A capacitive probe reads a gap of 0.4 mm with a 5 mm round electrode. This piece surrounds the electrode at the same voltage, so that the field at its edge stays straight and no stray charge reaches it. Datum: the sensing face.
- The electrode's head is 5 mm across and 1 mm thick, flush with the face, and must not touch.
- Behind it, an insulating sleeve 5.16 mm outside fills 1 to 6.5 mm.
- Outside, a second sleeve of 6.8 mm bore fills 1 to 6.5 mm, inside a shell of 8.4 mm bore and 10 mm length.
- The cable's inner braid, 1.3 mm across, comes in from one side at 8 mm and is soldered on.
- A cap with a 5.16 mm spigot, 0.6 mm long, is soldered into the rear at 10 mm.
- 100 a year.

Two soldered joints and a turned shape point to free-cutting brass.

At the face, the ring is 8 mm across with a 5.2 mm bore. That leaves 0.1 mm of air round the electrode and a guard 1.4 mm wide, three and a half times the sensing gap, so the fringe field falls on the guard. It also clears the shell by 0.2 mm.

Behind the 1 mm flange, the tube drops to 6.76 mm and runs back to 10 mm, which shields the electrode's stem and its solder joint. The flange's back is the stop for the outer sleeve, and a 0.3 mm chamfer at the rear leads that sleeve on.

One 1.4 mm side hole at 8 mm admits the cable. It sits between the sleeve's end at 6.5 mm and the cap's spigot at 9.4 mm, so once the cap is on, it is the only opening at the back.

The model, in CadQuery:

```python
"""Guard ring."""

import cadquery as cq

BOND = 0.04  # play of a bonded or keyed seat
LEAD_IN = 0.3
PROBE_D = 10
PROBE_L = 10
PROBE_FACE = 1
GUARD_FACE_D = 8
GUARD_D = 6.8
GUARD_BORE = 5.2
ENTRY = 8
GUARD_ENTRY_D = 1.4

entry = (
    cq.Workplane("YZ", origin=(0, 0, ENTRY))
    .circle(GUARD_ENTRY_D / 2)
    .extrude(PROBE_D)
)

guard = (
    cq.Workplane("XY")
    .circle(GUARD_FACE_D / 2)
    .extrude(PROBE_FACE)
    .faces(">Z")
    .workplane()
    .circle((GUARD_D - BOND) / 2)
    .extrude(PROBE_L - PROBE_FACE)
    .faces(">Z")
    .edges()
    .chamfer(LEAD_IN)
    .faces(">Z")
    .workplane()
    .hole(GUARD_BORE)
    .cut(entry)
)

result = guard
```
